Twelve battery cells stand in two rows in a steel box, and one bar along the joint between the rows keeps them down. Datum is the middle of that joint, level with the cells' tops. The nearest live metal lies 23 mm to either side. An insulating blanket hangs 21 mm above the datum up to 395 mm from the middle. At each end a ledge 6 mm thick, with its top 39.5 mm above the datum, has a notch 28 mm wide, reaching from 401.5 to 416.5 mm from the middle. Foam under the box's lid hangs over the notch, with its free underside 36 mm above the datum. A fuse 30 mm long sits 350 mm from the middle, 12 mm above the cells, and may be at either end. Acid mist is present. 120 a year.

The bar lies among live poles and acid mist, so it is polypropylene, which insulates and resists both. It is routed from 25 mm plate lying on its side, and the whole profile comes from one cut.

At 25 mm wide it rests about 12 mm on each row and stays 10 mm from live metal. It is 830 mm long and 20 mm high over most of that, just under the blanket.

Near both ends it dips to 10 mm, passing 2 mm below the fuse. Because both ends are alike, it fits either way round.

Beyond the dips, horns 18 mm long rise to 39.5 mm. They stand in the ledges' notches with 1.5 mm of play at the sides and end, which keeps the bar in line. Their tops push 3.5 mm into the lid's foam, so closing the lid presses the four end cells down without a screw, as the horns stand right above them. The eight cells between get next to none of that push, because the bar bends about 0.5 mm at its middle for each newton there. Only their own weight, 19 kg each, keeps them down, so the bar as drawn misses the need to keep all twelve down.

The bar can stay, but the lid must get two more foam blocks, 50 x 25 mm and 30 mm thick. They sit over the joint, 140 mm to either side of the middle, where four of the eight cells meet. The lid lies 46 mm above the cells, and the bar with the 3 mm blanket on it takes up 23 mm. That leaves 23 mm for each block, which is squeezed by 7 mm and presses its four cells down through blanket and bar. Foam steadies the cells but cannot carry them, so the box must stay upright even then.

CAD program (OpenSCAD, mm):

```openscad
// Cell strap. An insulating bar that holds both rows of cells down along their joint. Its horns stand in the ledges' notches, under the lid's seals;
// it dips under the fuse either way round.
// Drawn lying on its side: Y points up from the cells' tops, and the width runs along Z from 0 to 25, so the middle of the joint is at z = 12.5.

$fn = 96;

CELL_W = 140;
CELL_H = 335;
CELLS = 6;
CELL_PLAY = 1.5;
FUSE_BODY = [46, 30, 26];
TRAY_T = 4;
TRAY_Z = 115;
TRAY_H = 390;
LINER_T = 5;
LINING_T = 2;
PACKER_T = 8;
TRAY_L = CELLS * CELL_W + 2 * (CELL_PLAY + PACKER_T + LINING_T);
TRAY_TOP = TRAY_Z + TRAY_H;
CELL_Z = TRAY_Z + TRAY_T + LINER_T;
CELL_TOP = CELL_Z + CELL_H;
LEDGE_W = 30;
LEDGE_NOTCH = 15;
LID_SEAL_GAP = 6.5;
LEDGE_TOP = TRAY_TOP - LID_SEAL_GAP;
DROP_PLAY = 1.5;  // at each end of lid and strap
STRAP_W = 25;
STRAP_H = 20;
STRAP_NECK = 10;
STRAP_HORN = 18;
STRAP_ROOT = 6;
CELL_XS = [for (k = [0 : CELLS - 1]) ((CELLS - 1) / 2 - k) * CELL_W];

function xy(p) = [p[0], p[1]];
function unit(v) = v / norm(v);

// The arc that rounds corner p, between its neighbours a and b.
function arc(a, p, b, r) =
    let (
        u = unit(a - p),
        v = unit(b - p),
        h = acos(u * v) / 2,
        c = p + unit(u + v) * r / sin(h),
        t = p + u * r / tan(h) - c,
        start = atan2(t[1], t[0]),
        sweep = (180 - 2 * h) * sign(u[1] * v[0] - u[0] * v[1]),
        n = ceil($fn * abs(sweep) / 360)
    )
    [for (i = [0 : n]) c + r * [cos(start + sweep * i / n), sin(start + sweep * i / n)]];

// A closed outline. A third number in a point rounds that corner.
module outline(points) {
    n = len(points);
    polygon([
        for (i = [0 : n - 1])
            let (p = points[i])
            each len(p) == 3
                ? arc(xy(points[(i + n - 1) % n]), xy(p), xy(points[(i + 1) % n]), p[2])
                : [p]
    ]);
}

x = TRAY_L / 2 - LEDGE_W + LEDGE_NOTCH - DROP_PLAY;
top = LEDGE_TOP - CELL_TOP;
dip = CELL_XS[0] - FUSE_BODY[1] / 2 - STRAP_ROOT;
half = [
    [x, 0],
    [x, top, 2],
    [x - STRAP_HORN, top, 2],
    [x - STRAP_HORN, STRAP_NECK, STRAP_ROOT],
    [dip, STRAP_NECK, STRAP_ROOT],
    [dip - STRAP_H + STRAP_NECK, STRAP_H]
];
other_half = [
    for (i = [len(half) - 1 : -1 : 0])
        let (p = half[i])
        len(p) == 3 ? [-p[0], p[1], p[2]] : [-p[0], p[1]]
];

linear_extrude(height = STRAP_W)
    outline(concat(half, other_half));
```
